Behind the rider's calves we need a panel that hides the cockpit frame and keeps his legs from slipping out sideways. It takes heel knocks but is never stood on.

Coordinates: x from the centreline, y rearward, z from the floor. The footrest's top is at z 704 and the seat pan's lower rim at z 1,024; all three rise together. Two steel tubes behind the panel have front faces at y −266, centred on x ±180, with M6 threads at z 780 and 970. The footrest is 528 mm wide. Its tread leaves x 200 to 250 free from y −420 back, for side guards. Keep x ±200 open for the legs.

A light cover will be bonded on at x 0, z 885, and its lead comes from behind. Fifty a year, indoors.

A large hollow shape at 50 a year suits vacuum forming: one mould, then routing. I use 4 mm ABS, which stands knocks and takes paint.

The main face lies at y −270, so its back rests on the two tubes. Four 10 mm holes take M6 screws under wide washers, with float for shrinkage and welding error. An 8 mm hole at z 885 passes the lamp's lead.

On each side a wedge grows forward from the face. Low down it reaches towards y −420, and it fades out towards the knee. The wedges start outside x ±200, and their sides slope by 3 to 5° so that the panel leaves the mould in one draw. The sheet thins there, which is acceptable because the wedges only guide the legs.

The panel is trimmed at z 705 and 1,023, 1 mm from footrest and seat.

The model, in FreeCAD:

```python
"""Calf panel, as it lies on its mould: x is the brief's x, y the height from the floor, and z runs forward from the brief's y -196."""

import math
import FreeCAD as App
import Part
from FreeCAD import Vector

FOOTREST_Z = 704

WALL = 4
EDGE = 10  # radius on the facets' edges
DRAFT = 3
TRIM = 14  # the form runs on at least this far below the rim
FLOAT = 10  # a shell's hole for M6: 2 mm of float each way for welding error and shrinkage, under an 18 mm washer

SEAM = 1
LAMP_HOLE = 8
PAN_Z = 1024
CALF, CALF_Y = -196, -270
CALF_PLAN = [(256, 660), (256, 1060)]
CALF_CHEEK = [(206, -196, 670), (264, -196, 670), (264, -196, 890), (206, -196, 890), (222, -320, 862), (252, -320, 862), (226, -420, 688), (244, -420, 688)]
CHEEK_FACES = [(0, 3, 2, 1), (0, 1, 7, 6), (2, 3, 4, 5), (6, 7, 5, 4), (1, 2, 7), (2, 5, 7), (0, 6, 3), (3, 6, 4)]
CALF_SCREWS = [(x, CALF_Y, z) for x in (180, -180) for z in (780, 970)]
CALF_LIGHT_Z = 885


def local(point):
    """A point of the brief in the panel's frame."""
    x, y, z = point
    return Vector(x, z, CALF - y)


def facets(corners, inset, radius=EDGE):
    """A faceted boss through its corners with rounded edges. From the corners on the rim it runs on below it."""
    points = [local(c) for c in corners]
    xs, ys, zs = [p.x for p in points], [p.y for p in points], [p.z for p in points]
    width, length = max(xs) - min(xs), max(ys) - min(ys)
    core = [Vector(x + radius * (1 - 2 * (x - min(xs)) / width),
                   y + radius * (1 - 2 * (y - min(ys)) / length),
                   z - radius - TRIM * (1 - z / max(zs))) for x, y, z in zip(xs, ys, zs)]
    faces = [Part.Face(Part.makePolygon([core[i] for i in (*face, face[0])])) for face in CHEEK_FACES]
    solid = Part.Solid(Part.Shell(faces))
    boss = solid.makeOffsetShape(radius - inset, 1e-4, join=0)
    return Part.Solid(boss.Shells[0])


def pad(plan, height, inset, radius=EDGE):
    """A drafted boss with rounded top edges, running on past both ends of the panel."""
    lean = math.radians(DRAFT)
    (half, y0), (_, y1) = plan
    low, top = -2 * TRIM, height - inset
    foot = half - low * math.tan(lean) - inset / math.cos(lean)
    head = foot - (top - low) * math.tan(lean)
    section = Part.makePolygon([
        Vector(-foot, y0, low),
        Vector(foot, y0, low),
        Vector(head, y0, top),
        Vector(-head, y0, top),
        Vector(-foot, y0, low),
    ])
    boss = Part.Face(section).extrude(Vector(0, y1 - y0, 0))
    edges = [e for e in boss.Edges
             if abs(e.CenterOfMass.z - top) < 1e-3 and abs(e.CenterOfMass.x) > 1]
    return boss.makeFillet(radius - inset, edges)


def body(inset):
    """The solid under the skin, or under the skin less inset."""
    cheek = facets(CALF_CHEEK, inset)
    other = cheek.mirror(Vector(0, 0, 0), Vector(1, 0, 0))
    return pad(CALF_PLAN, CALF - CALF_Y, inset).multiFuse([cheek, other]).removeSplitter()


y0, y1 = FOOTREST_Z + SEAM, PAN_Z - SEAM
skin, room = body(0), body(WALL)
bounds = Part.makeBox(6000, y1 - y0, 1000, Vector(-3000, y0, 0))
piece = skin.common(bounds).cut(room)

holes = [(FLOAT, p) for p in CALF_SCREWS] + [(LAMP_HOLE, (0, CALF_Y, CALF_LIGHT_Z))]
for diameter, point in holes:
    piece = piece.cut(Part.makeCylinder(diameter / 2, 4 * WALL, local(point) - Vector(0, 0, 2 * WALL)))

result = piece.removeSplitter()
Part.show(result)
```
